A bevel pinion and its shaft are to be built up on the bench and slid into a robot's wrist from behind as one unit. This part holds them. Distances are in mm back from the centre of the mating bevel wheel.
- Wrist body: seats of Ø80 from 266 to 292 and Ø79 from 88 to 131, and a face at 292 in a Ø112 recess with six M6 threads on Ø96. The recess is open to 314, where the next unit begins.
- A 6 mm ring lies on that face and is ground to set the gear mesh.
- Shaft bearings: two of 35 x 62 x 14, at 95 to 109 and 188 to 202. The shaft must not creep forward. A loose spline sleeve of Ø45 drives it from behind and lies between 203 and 312.
- The pinion is 77.4 across, sits ahead of the front bearing and pushes sideways with up to 2.3 kN, 63 from the wheel's centre.
- It must come out again after years in grease.
- 3,000 a year.

One steel sleeve keeps both bearings in line with each other, so I turn this from C45 tube, with a single 62 mm bore for the two of them.

The bore ends in a shoulder at 202, which stops the rear bearing. A circlip groove of Ø65 ahead of the front one leaves it 0.25 mm of play: 0.1 to the circlip, and 0.15 that the 2 mm circlip has in its groove. The bearings' middles stand 93 mm apart and the pinion hangs 39 mm ahead, so the front one sees 2.3 · 132 / 93 = 3.3 kN, which is modest for its size.

Outside, the sleeve is 0.04 mm under each seat. The front seat is 1 mm smaller than the rear one, so the nose passes the rear seat freely, and the pinion still goes through both.

A collar of Ø108 and 8 mm carries the six screws over the mesh ring. Its back lies at 306, so M6 heads end 2 mm short of the next unit. Two M6 threads between the screws take jacking screws that draw the cartridge out.

CAD program (CadQuery, mm):

```python
"""Bearing cartridge. z points forward from the bevel wheel's centre, so the brief's distances back are negative here."""

import cadquery as cq

CLEAR = {6: 6.6}
PLAY = 0.04  # on the shaft: close spigot
END_PLAY = 0.2  # at a thrust bearing
WRIST_BACK = -314
CARTRIDGE_SEATS = [(80, WRIST_BACK + 22, -266), (79, -131, -88)]
CARTRIDGE_FLOOR, CARTRIDGE_NOSE = CARTRIDGE_SEATS[0][1], CARTRIDGE_SEATS[1][2]
COLLAR, COLLAR_THICK, BEVEL_SPACER = 108, 8, 6
COLLAR_BACK = CARTRIDGE_FLOOR - BEVEL_SPACER - COLLAR_THICK
BEARINGS = {"6007": (35, 62, 14)}
BORE_CLIPS = {62: (65, 2, 5.5)}  # in the cartridge's nose: groove diameter, thickness, breadth
J5_BEVEL_PINION_BACK = 95
NECK_BEARINGS = (-202, -J5_BEVEL_PINION_BACK - BEARINGS["6007"][2])
NOSE_GROOVE = (BORE_CLIPS[62][0], END_PLAY / 2 - J5_BEVEL_PINION_BACK, END_PLAY / 2 - J5_BEVEL_PINION_BACK + BORE_CLIPS[62][1] + 0.15)


def cylinder(d, start, end):
    return cq.Workplane("XY", origin=(0, 0, start)).circle(d / 2).extrude(end - start)


# collar, rear seat and nose, with the bore stepped for the bearings
body = (
    cylinder(COLLAR, COLLAR_BACK, COLLAR_BACK + COLLAR_THICK)
    .union(cylinder(CARTRIDGE_SEATS[0][0] - PLAY, COLLAR_BACK, CARTRIDGE_SEATS[0][2]))
    .union(cylinder(CARTRIDGE_SEATS[1][0] - PLAY, COLLAR_BACK, CARTRIDGE_NOSE))
    .cut(cylinder(54, COLLAR_BACK, CARTRIDGE_NOSE))
    .cut(cylinder(BEARINGS["6007"][1], NECK_BEARINGS[0], CARTRIDGE_NOSE))
)

# outer corners of the collar, the narrow bore and the nose
body = (
    body.edges("%CIRCLE")
    .filter(lambda e: e.radius() > 50 or e.radius() < 30 or e.Center().z > CARTRIDGE_NOSE - 0.1)
    .chamfer(0.5)
)

# cartridge screws and jacking holes
back = cq.Workplane("XY", origin=(0, 0, COLLAR_BACK))
body = body.cut(back.polarArray(48, 0, 360, 6).circle(CLEAR[6] / 2).extrude(COLLAR_THICK + 1))
body = body.cut(back.pushPoints([(0, 48), (0, -48)]).circle(6 / 2).extrude(COLLAR_THICK + 2))

# circlip groove in the nose
result = body.cut(cylinder(*NOSE_GROOVE))
```
